- Turns the rotation of a feed screw into a push on a sliding yoke.
- Datum: the crossing point of the screw's axis and the yoke's slot axis, which are at right angles.
- Screw: stainless steel, Tr8 × 2, greased, up to about 135 rpm.
- Yoke: two cheeks, inner faces 7 mm and outer faces 12.5 mm from the datum. Each has a slot 5 mm wide, open on one side. The yoke is 10 mm long along the screw and runs against soft end stops, so the nut must be no longer than the yoke.
- The nut must be able to tilt about the slot axis, and float 0.5 mm each way between the cheeks.
- Thrust: 140 N either way, reversing often.
- Dry indoor air; grease is renewed by hand.
- Fifteen are needed each year.

Phosphor bronze runs well on greased stainless steel, and the pressure is low: five turns of thread give about π × 7 × 1 × 5 = 110 mm², so 140 N is 1.3 MPa.

The nut is turned about the slot axis, so both trunnions come out in line. They are 4.95 mm in diameter for the 5 mm slots and end 12 mm from the centre, inside the cheeks. Each takes 70 N about 3 mm from its root: 210 / 11.9 = 18 MPa.

The body is 13 mm in diameter and 13 mm long between the trunnions, which leaves 0.5 mm to each cheek. Two flats 10 mm apart are milled across it, level with the yoke's ends, and the thread goes through them.

The round body has a cost. Its wall is 2.25 mm at mid-length, but at the end faces the thread's 8.5 mm root just breaks through the sides, so the middle turns must carry the load. The middle three have at least 1.5 mm of wall and give π × 7 × 1 × 3 = 66 mm², so the pressure on them is 2.1 MPa, not 1.3, which is still low.

CAD program (build123d, mm):

```python
"""Feed nut. Its two trunnions, along z, stand opposite each other on the axis of its thread."""

from collections import namedtuple
from build123d import *

PITCH_OF = {2: 0.4, 2.5: 0.45, 3: 0.5, 4: 0.7, 8: 2}
Holes = namedtuple("Holes", "spots along d depth kind head", defaults=["clear", None])  # kind: clear, reamed, seat (reamed, blind), tapped or blind (tapped); head: (diameter, depth), depth 0 for a countersink
BACK = (-1, 0, 0)


def drilled_depth(holes):
    return holes.depth + 4 * PITCH_OF[holes.d] if holes.kind == "blind" else holes.depth


SCREW_D = 8  # Tr8 x 2, greased with lithium grease, as are the trunnions
EDGE = 0.3  # lead-in chamfers
NUT_D, NUT_L, NUT_HALF = 13, 10, 6.5
TRUNNION, TRUNNION_END = 5, 12
TRUNNION_D = TRUNNION - 0.05
NUT_HOLE = Holes([(NUT_L / 2, 0, 0)], BACK, SCREW_D, NUT_L, "tapped")


def turned_section(points):
    """Half a section about z, from (radius, z) corners."""
    with BuildSketch(Plane.XZ) as sketch:
        with BuildLine():
            Polyline(*points, close=True)
        make_face()
    return sketch.sketch


def drill(*patterns):
    """Cuts hole patterns into the part that is being built."""
    cut = dict(align=(Align.CENTER, Align.CENTER, Align.MAX), mode=Mode.SUBTRACT)
    for holes in patterns:
        with Locations(*[Plane(spot, z_dir=-Vector(holes.along)) for spot in holes.spots]):
            Cylinder(holes.d / 2, holes.depth, **cut)
            if holes.kind == "blind":
                Cylinder((holes.d - PITCH_OF[holes.d]) / 2, drilled_depth(holes), **cut)
            if holes.head and holes.head[1]:
                Cylinder(holes.head[0] / 2, holes.head[1], **cut)
            elif holes.head:
                Cone(holes.d / 2, holes.head[0] / 2, (holes.head[0] - holes.d) / 2, **cut)


def trunnion_section(side):
    pin = TRUNNION_D / 2
    return [(r, side * z) for r, z in ((pin - EDGE, TRUNNION_END), (pin, TRUNNION_END - EDGE), (pin, NUT_HALF), (NUT_D / 2, NUT_HALF))]


with BuildPart() as nut:
    revolve(turned_section([(0, -TRUNNION_END), *trunnion_section(-1), *trunnion_section(1)[::-1], (0, TRUNNION_END)]), Axis.Z)
    Box(NUT_L, 2 * NUT_D, 4 * TRUNNION_END, mode=Mode.INTERSECT)
    drill(NUT_HOLE)

result = nut.part
```
